This cap closes the front of a 17.8 mm wide circuit breaker above its handle. It covers the seam of two shells and keeps hot gas from the user. Measure from the handle's axis, at mid-width.

- **Shell seats:** top 29.85 mm above, ending 16.8 behind; front 2.85 ahead. The finished outline is 31.0 above and 4.0 ahead.
- **Holds:** the top wall, 1.25 thick, has a slot 1.3 x 8.1 across the seam, 12.7 behind. The front wall, also 1.25, starts 7.7 above. Under it is an opening 10.8 wide for the handle's drum, radius 6.1. Another, 11.2 wide and from 12.5 to 24.5 above, bares the indicator.
- **Handle stop:** an edge 6.5 above and 4.0 ahead. Finger and link press on it with (15 x 15.3 + 35 x 1.6) / 7.3 = 39 N.
- **Indicator:** green covers heights 18.1 to 20.7 at OFF, red 19.0 to 22.0 at ON, 2.9 to 5.1 left of the middle.

Surroundings reach 40 °C. 2,000,000 a year.

The cap must shut the seam, stop the handle and show the indicator. I mould it in flame-retardant nylon, which also insulates.

- **Angle:** one piece runs over the top and down the front, so no seam faces the user there. Its wall is 1.1 mm, which is the 1.15 between seat and outline less 0.05 of play.
- **T-rib:** a 1.2 mm stem stands in the top slot, with a head 3 mm wide inside the wall. The shells trap it as they close, so it needs no screw or glue.
- **Lip and hook:** the lip reaches through the drum's opening to about 0.25 mm from the drum, which narrows the way for gas. Its hook goes 1.6 mm up behind the front wall. Without it, the long front leg could lift off, since the rib is at the far end.
- **Window:** 1.9 x 2.6 mm, centred 19.6 above the axis and 3.8 off the middle. Green fills its whole height at OFF. It needs a side core in the mould.

The model, in build123d:

```python
"""Upper cap.

X runs from the rail to the front, Y up from the nose's middle, Z to the left from mid-width. The handle's axis, from which the brief measures, is at HUB.
"""

from build123d import *

HALF = 8.9
RIB = 1.2
DRAFT = 0.6
PLAY = 0.05
NOSE, FRONT, CAP_START, CAP_WALL = 22.5, 64.5, 43.7, 1.1  # nose 45 high for the DIN 43880 panel window
NOSE_IN = 20.1
FRONT_IN = 62.1
CAP_RIBS, CAP_RIB_HALF, CAP_BARB = {1: 47.8, -1: 51.4}, 4, 0.9  # T-ribs of the upper and the lower cap
WINDOW, WINDOW_SIZE, WINDOW_BEVEL = (11.1, 3.8), (1.9, 2.6), 0.3
HUB = (60.5, -8.5)
DRUM_HALF = 5.2
GAP = 6.5


def outline(points):
    """A flat face through corners (x, y) or (x, y, radius)."""
    with BuildSketch() as sketch:
        with BuildLine():
            Polyline([p[:2] for p in points], close=True)
        make_face()
        for x, y, radius in (p for p in points if len(p) == 3):
            fillet(sketch.vertices().sort_by_distance((x, y, 0))[0], radius)
    return sketch.sketch


def rise(z0, z1, *sketches, mode=Mode.ADD, draft=DRAFT):
    """Extrudes the sketches from z0 to z1 into the part being built, narrowing by the draft."""
    solids = [Solid.extrude(face.moved(Pos(Z=z0)), (0, 0, z1 - z0)) for sketch in sketches for face in sketch.faces()]
    if draft:
        start = Plane((0, 0, z0), z_dir=(0, 0, z1 - z0))
        solids = [s.draft([f for f in s.faces() if abs(f.normal_at().Z) < 0.5], start, draft) for s in solids]
    add(solids, mode=mode)


def cap(edge, rib, hooked):
    """An angle over the nose from CAP_START round to edge. The shells trap its T-rib; its lip narrows the gap to the drum, and may hook behind the front wall."""
    x, y, head, back = FRONT - CAP_WALL, NOSE - CAP_WALL, NOSE_IN - PLAY, FRONT_IN - PLAY
    tee = [(RIB / 2, y + 0.5), (RIB / 2, head), (RIB / 2 + CAP_BARB, head), (RIB / 2 + CAP_BARB, head - 1)]
    hook = [(back, edge + 1), (back, edge + 2.8), (back - RIB, edge + 2.8)] if hooked else [(back - RIB, edge + 1)]
    with BuildPart() as part:
        for s in (1, -1):
            rise(0, s * HALF, outline([(CAP_START + PLAY, y), (x, y, 0.7), (x, edge), (FRONT, edge), (FRONT, NOSE, 0.8), (CAP_START + PLAY, NOSE)]))
            rise(0, s * CAP_RIB_HALF, outline([*[(rib + u, v) for u, v in tee], *[(rib - u, v) for u, v in tee[::-1]]]))
            rise(0, s * (DRUM_HALF + 0.1), outline([(x + 0.5, edge + PLAY), (x + 0.5, edge + 1), *hook, (back - RIB, edge - 0.1), (back + 0.6, edge - 0.45), (x - 0.2, edge + PLAY)]))
        sides = part.edges().group_by(Axis.Z)
        fillet(sides[0] + sides[-1], 0.25)
    return part.part


def window():
    with BuildPart() as hole:
        for grow, depth, taper in ((0, CAP_WALL + 0.3, 3), (WINDOW_BEVEL + 0.1, WINDOW_BEVEL + 0.2, 45)):
            with BuildSketch(Plane.YZ.offset(FRONT + 0.1)):
                with Locations(WINDOW):
                    Rectangle(WINDOW_SIZE[0] + 2 * grow, WINDOW_SIZE[1] + 2 * grow)
            extrude(amount=-depth, taper=taper)
    return hole.part


with BuildPart() as part:
    add(cap(HUB[1] + GAP, CAP_RIBS[1], hooked=True))
    add(window(), mode=Mode.SUBTRACT)

result = part.part
```
